The tilting camera head under the drone's nose is a small box in two halves; this is the front one. Origin on the tilt axis, x along it, y up, z forward, mm.

The rear half meets it at z 0, with 1.4 screws from behind at (-5, 6.3) and (5, -6.3). A gear motor 6 across lies on the axis from x -1.5 out through the right side, and the camera's lead leaves on the left. The head turns in bores of 8.2 that reach from the cheeks' inner faces at x ±11.8 to x ±13.2. A fixed pad, underside at y 9.95 between z 3.8 and 5, must stop it at level; the motor stalls at 10 mN m.

The camera is 6.4 square and 3.2 deep, with a lens 4.4 across and 1.8 long, centred on (-4.6, -1.3). A trim frame is cemented to the front, with pegs of 1.2 at (-9, 6.8) and 1.0 at (8, 3.05). The floor is 15.3 below the axis. 200,000 a year.

Splitting the head on its tilt axis lets the gear motor and the camera's lead be laid in before it closes. This half is an ABS injection moulding, 1.1 mm thick, that draws straight forward without slides.

It carries half of each trunnion, 8 mm across and reaching to x ±13. They are hollow, with a 6.2 mm bore, so that the motor passes through one and the lead through the other. The body is 23 mm wide and leaves 0.3 mm to each cheek. Its flat top, at y 10 at the joint, falls with its draft to y 9.93 under the pad's rear edge, and meets the pad when the camera looks level. At stall that is at most 10 mN m / 3.8 mm = 2.6 N, with the contact on that edge.

The front face is at z 8.2. Behind it, a fence 1.5 mm high locates the square camera and keeps its picture square to the head, and the lens looks out through a 4.6 mm hole. The fence would also take the camera a quarter turn wrong, so whoever lays it in must see which side is up. Two bosses take the screws from behind. The peg holes have 0.2 mm of play. One lower corner is cut off.

CAD program (build123d, mm):

```python
"""Camera front."""

import math
from build123d import *

CUT = Mode.SUBTRACT
KEEP = Mode.INTERSECT
WALL = 1.1
DRAFT = 1
SMALL_PILOT = 1.1
SMALL_CLEAR = 1.6
SMALL_BOSS = 3.2
SMALL_SINK = 3
TUBE = 5.6
TUBE_FLOOR = 1.2
PILOT_DEPTH = 4.5
RUN = 0.2  # play of moulded pivots, pegs and seats
LEAD_IN = 0.5
FENCE_H, FENCE_PLAY = 1.5, 0.1  # walls that locate and clock bought modules
PEG = 1.2
HEAD = [(-7, -10), (11.5, -10), (11.5, 10), (-11.5, 10), (-11.5, -5.5)]
HEAD_DEPTH = 8.2
HEAD_R = 10.3
LENS = (-4.6, -1.3)
LENS_D = 4.4
HEAD_SCREWS, FACE_PEGS, CHIP = [(-5, 6.3), (5, -6.3)], [(-9, 6.8, PEG), (8, 3.05, 1)], 6.4
BRIDGE_DEPTH = 5
TRUNNION_D = 8
TRUNNION_END = 13
GEAR_D = 6
GEAR_FROM = -1.5
OUTPUT_D = 2
OUTPUT_FLATS = 1.5


def slope(degrees):
    return math.tan(math.radians(degrees))


def post(d, root, end, draft=DRAFT):
    """A round boss or core pin on the z axis, d across at its free end."""
    length = abs(end - root)
    plane = Plane((0, 0, root), x_dir=(1, 0, 0), z_dir=(0, 0, 1 if end > root else -1))
    return Solid.make_cone(d / 2 + length * slope(draft), d / 2, length, plane) if draft else Solid.make_cylinder(d / 2, length, plane)


def rod(d, start, end):
    """A cylinder on the x axis."""
    return Solid.make_cylinder(d / 2, abs(end - start), Plane((min(start, end), 0, 0), x_dir=(0, 1, 0), z_dir=(1, 0, 0)))


def block(x0, x1, y0, y1, z0, z1):
    return Solid.make_box(abs(x1 - x0), abs(y1 - y0), abs(z1 - z0), Plane((min(x0, x1), min(y0, y1), min(z0, z1))))


def inset(points, by):
    """The corners of a polygon whose sides have all moved inward."""
    ring = [Vector(p[0], p[1]) for p in points]
    turn = math.copysign(1, sum(a.cross(b).Z for a, b in zip(ring, ring[1:] + ring[:1])))
    moved = []
    for before, here, after in zip(ring[-1:] + ring, ring, ring[1:] + ring[:1]):
        m, n = (Vector(0, 0, turn).cross(side).normalized() for side in (here - before, after - here))
        moved.append(tuple(here + (m + n) * (by / (1 + m.dot(n))))[:2])
    return moved


def polygon(points, plane=Plane.XY):
    return Wire.make_polygon([plane.from_local_coords(p) for p in points])


def wedge(points, root, end, draft=DRAFT):
    """A polygon drawn along z; it is true at root and narrows toward end."""
    return Solid.make_loft([polygon(points, Plane.XY.offset(root)), polygon(inset(points, abs(end - root) * slope(draft)), Plane.XY.offset(end))], ruled=True)


def corners(x0, x1, y0, y1):
    return [(x0, y0), (x1, y0), (x1, y1), (x0, y1)]


def fence(width, length, floor, way):
    """A low wall that locates and clocks a module on a floor; it opens toward its top."""
    seat = corners(-(width + FENCE_PLAY) / 2, (width + FENCE_PLAY) / 2, -(length + FENCE_PLAY) / 2, (length + FENCE_PLAY) / 2)
    return wedge(inset(seat, -WALL), floor - way * WALL / 2, floor + way * FENCE_H) - wedge(seat, floor, floor + 2 * way * FENCE_H, -8)


def head_plan(by):
    with BuildSketch() as plan:
        Polygon(*inset(HEAD, by), align=None)
        fillet(plan.vertices(), 2 - by)
    return plan.sketch


def head_form(side, wall):
    with BuildPart() as form:
        extrude(head_plan(wall), amount=HEAD_DEPTH - wall if side > 0 else -HEAD_R - 1, taper=DRAFT)
        if side < 0:
            add(rod(2 * (HEAD_R - wall), -15, 15), mode=KEEP)
    return form.part


side = 1

with BuildPart() as half:
    add(head_form(side, 0))
    add([rod(TRUNNION_D, way * 11, way * TRUNNION_END) & block(-20, 20, -5, 5, 0, 5 * side) for way in (-1, 1)])  # half trunnions
    add([head_form(side, WALL), rod(GEAR_D + RUN, -14, 14)], mode=CUT)
    if side < 0:  # a fork that keys the gearmotor's shaft
        add(wedge(corners(GEAR_FROM - 2.1, GEAR_FROM - 0.3, -2.4, 2.4), -HEAD_R + WALL / 2, OUTPUT_D / 2 + LEAD_IN, 0.7) - block(-9, 9, -9, 9, -20, -HEAD_R + 0.7))
        add([block(-9, 0, -OUTPUT_FLATS / 2, OUTPUT_FLATS / 2, -OUTPUT_D / 2 - 0.05, 3),
             wedge(corners(-9, 0, -OUTPUT_FLATS / 2, OUTPUT_FLATS / 2), OUTPUT_D / 2, 2, -45)], mode=CUT)
    for x, y in HEAD_SCREWS:
        add((Pos(x, y) * post(SMALL_BOSS if side > 0 else TUBE, 11 * side, 0)) & head_form(side, WALL / 2))
        with Locations((x, y)):
            add(post(SMALL_PILOT, -1, PILOT_DEPTH, 0) if side > 0 else [post(SMALL_SINK, -11, -TUBE_FLOOR), post(SMALL_CLEAR, 1, -3, 0)], mode=CUT)
    if side > 0:
        with Locations(LENS):
            add(fence(CHIP, CHIP, HEAD_DEPTH - WALL, -1))
            add(post(LENS_D + RUN, 6, 10, 0), mode=CUT)
        add([Pos(x, y) * post(d + RUN, 6, 10, 0) for x, y, d in FACE_PEGS], mode=CUT)
    else:  # on the rear half, the fin that stops the head when the camera looks straight down
        add(wedge(corners(-2, 2, -BRIDGE_DEPTH - 1.3, -BRIDGE_DEPTH + 0.05), -7.9, -11.6, 0.7) - head_form(side, WALL / 2))

result = half.part
```
